Inside a robot's forearm, this piece joins two splined couplings into one drive shaft. The couplings' seats are 1,006 mm apart, and the shaft is supported at the splines, about 1,036 mm apart. Each coupling has a funnel mouth that opens to 50 mm and should not stand out past this piece. The couplings are 42CrMo4 and are TIG welded on; a spigot on each, 49.7 mm across and 8 mm long, sits inside this piece's end. A second shaft, 35 mm across, turns inside it. A third, also 35 mm, crosses outside, with its axis 55 mm from this one. The load is 32 N m at 3,350 rpm, in a dry, closed space; 1,000 a year are wanted.

A plain precision steel tube, sawn to 1,006 mm, does the job. S355 itself welds readily. The couplings' 42CrMo4 does not: it hardens and can crack beside the weld, so the joints must be preheated to about 250 °C and cooled slowly.

The outside is 55 mm. That leaves 2.5 mm of metal round the couplings' 50 mm mouths, and 55 − 27.5 − 17.5 = 10 mm to the crossing shaft. The wall is 2.5 mm, so the bore is 50 mm: the couplings' spigots enter with 0.3 mm of play, and the inner shaft has 7.5 mm of room all round.

Strength hardly matters: 32 N m gives 3 MPa of shear. Whirling is the real check for a long shaft. Over 1,036 mm between simple supports, this section whirls at about 8,400 rpm, well above 3,350.

The part in OpenSCAD (millimetres):

```openscad
// A4 drive tube.

$fn = 96;

forearm_l = 1500;
rear_end = -30;     // journal ends from A3 and from the wrist centre
front_end = -494;
coupling_tail = 15;
d = 55;
wall = 2.5;

eps = 0.01;

tube_length = forearm_l + front_end - rear_end - 2 * coupling_tail;

module ring(d, bore, z0, z1) {
    translate([0, 0, z0])
        difference() {
            cylinder(d = d, h = z1 - z0);
            translate([0, 0, -eps])
                cylinder(d = bore, h = z1 - z0 + 2 * eps);
        }
}

ring(d, d - 2 * wall, 0, tube_length);
```
